- Holds a microplate, 127.76 x 85.48 mm, and carries it under dispensing tips in quick 9 mm steps. It is loaded by hand.
- Datum: middle of the plate's seat; x right, y back, z up, in mm.
- Guide carriage below the rear end: 27 wide, 45.4 long, centre 41/112.7, top at z −7, M3 threads on a 20 mm square. The carrier must sit square to it.
- Drive nut, 28 x 10, on z 0 at 41/122.7, held by the rear pair of those screws.
- A locking arm pushes the plate's rear right corner. It pivots on an M3 shoulder screw at 60.6/92, seated at z −3; a home sensor detects metal at z −7 below it. Its 4 mm spring lies along x from 47.5/111, z 0.
- Between seat and guide it passes a slot from z −8 to 5.
- Liquid load up to 192 g; reagent spills, 70% ethanol.
- 1,000 a year.

The plate sits well in front of its guide, so the carrier is a tray with a tail, milled in one piece from 6061 and anodised against spills.

The nest measures 128.4 x 86.2 mm, which leaves 0.64 and 0.72 mm of play for setting a plate down. Fences 3.5 mm high stand at three corners only, with a 1.5 mm bevel to lead the plate in. The gaps between them let fingers reach its skirt, and the fourth corner is open for the locking arm. An 8.5 mm relief in each fenced corner removes the radius that the cutter would leave there.

A window of 71 x 72 mm takes out 96 g that the drives would otherwise have to start and stop at every column.

The tail's neck is 7 mm thick, with a strip 9.5 mm wide left at 10.5 mm. That strip about doubles the neck's bending stiffness and still passes the slot. Underneath, a shoulder 2 mm deep and 33 mm long bears on the guide carriage's side and squares the tray.

The model, in CadQuery:

```python
"""Carrier."""

import cadquery as cq

CARRIER = cq.Vector(81, -100, 94)
NEST_X, NEST_Y, RIM_X, RIM_Y, CARRIER_T, FENCE_H, LEAD_IN = 64.2, 43.1, 68, 47, 7, 3.5, 1.5
ARM_X, ARM_END = (27, 54.5), 130
PIVOT = (60.6, 92, -3)
SPRING_Y = 111
CARRIAGE_W = 27
DATUM_H = 2
DATUM_Y = (94, 127)
STAGE_X = 122
Y_CARRIAGE_Y = 12.7


def block(x0, x1, y0, y1, z0, z1, r=0):
    body = cq.Workplane("XY", origin=((x0 + x1) / 2, (y0 + y1) / 2, (z0 + z1) / 2)).box(x1 - x0, y1 - y0, z1 - z0)
    return body.edges("|Z").fillet(r) if r else body


def drill(points, z, d, depth):
    """Pins for holes at the points (x, y), from z down."""
    return cq.Workplane("XY", origin=(0, 0, z)).pushPoints(points).circle(d / 2).extrude(-depth)


left, right = ARM_X
screws = cq.Vector(STAGE_X, Y_CARRIAGE_Y, CARRIER.z) - CARRIER

# Corners (x, y, radius)
outline = [(-RIM_X, -RIM_Y, 5), (RIM_X, -RIM_Y, 5), (RIM_X, 33, 2), (right, RIM_Y, 3), (right, 82, 3), (65, 82, 2), (65, 100, 2), (right, 100, 3),
           (right, ARM_END, 2), (left - 1, ARM_END, 2), (left - 1, 92, 3), (left, 86, 3), (left, RIM_Y, 3), (-RIM_X, RIM_Y, 5)]
carrier = (
    cq.Workplane("XY", origin=(0, 0, -CARRIER_T))
    .polyline([(x, y) for x, y, r in outline])
    .close()
    .extrude(CARRIER_T + FENCE_H)
)
for x, y, r in outline:
    carrier = carrier.edges(cq.selectors.NearestToPointSelector((x, y, (FENCE_H - CARRIER_T) / 2))).fillet(r)
carrier = carrier.union(block(left - 1, screws.x - CARRIAGE_W / 2, *DATUM_Y, -CARRIER_T - DATUM_H, -CARRIER_T))

# The nest, open between its three corner fences
carrier = carrier.cut(block(-NEST_X, NEST_X, -NEST_Y, NEST_Y, 0, FENCE_H))
lead_bottom = cq.Sketch().rect(2 * NEST_X, 2 * NEST_Y).vertices().fillet(1)
lead_top = cq.Sketch().rect(2 * (NEST_X + LEAD_IN), 2 * (NEST_Y + LEAD_IN)).vertices().fillet(1 + LEAD_IN)
carrier = carrier.cut(
    cq.Workplane("XY", origin=(0, 0, FENCE_H - LEAD_IN))
    .placeSketch(lead_bottom, lead_top.moved(cq.Location(cq.Vector(0, 0, LEAD_IN))))
    .loft()
)
for x0, x1, y0, y1, r in ((-44, 44, -50, 0, 0), (-70, 0, -29, 29, 0), (0, 70, -29, 46, 0), (-44, 30, 0, 52, 0), (20, 45, 30, 73, 4)):
    carrier = carrier.cut(block(x0, x1, y0, y1, 0, FENCE_H, r))
carrier = (
    carrier
    .cut(drill([(a * (NEST_X - 2), b * (NEST_Y - 2)) for a, b in ((-1, -1), (1, -1), (-1, 1))], FENCE_H, 8.5, FENCE_H))
    .cut(block(-25, 46, -36, 36, -CARRIER_T, 0, 5))
    .cut(drill([(-31.5, y) for y in (-31, 31)], 0, 3.4, CARRIER_T))
    .cut(drill([(50, y) for y in (52, 68)], FENCE_H, 3, CARRIER_T + FENCE_H))
)

# The tail: seats of cross nut, locking arm and spring
carrier = (
    carrier
    .cut(block(20, 70, 98, 107, 0, FENCE_H))
    .cut(block(20, 70, 116, ARM_END, 0, FENCE_H))
    .cut(block(20, screws.x + 4, 98, ARM_END, 0, FENCE_H))
    .cut(block(right, 70, 76, 106, PIVOT[2], FENCE_H))
    .cut(drill([PIVOT[:2]], PIVOT[2], 3, CARRIER_T))
    .cut(drill([(screws.x + x, screws.y + y) for x in (-10, 10) for y in (-10, 10)], FENCE_H, 3.4, 11))
    .cut(cq.Workplane("YZ", origin=(right, SPRING_Y, 0)).circle(4.4 / 2).extrude(-7))
)

result = carrier
```
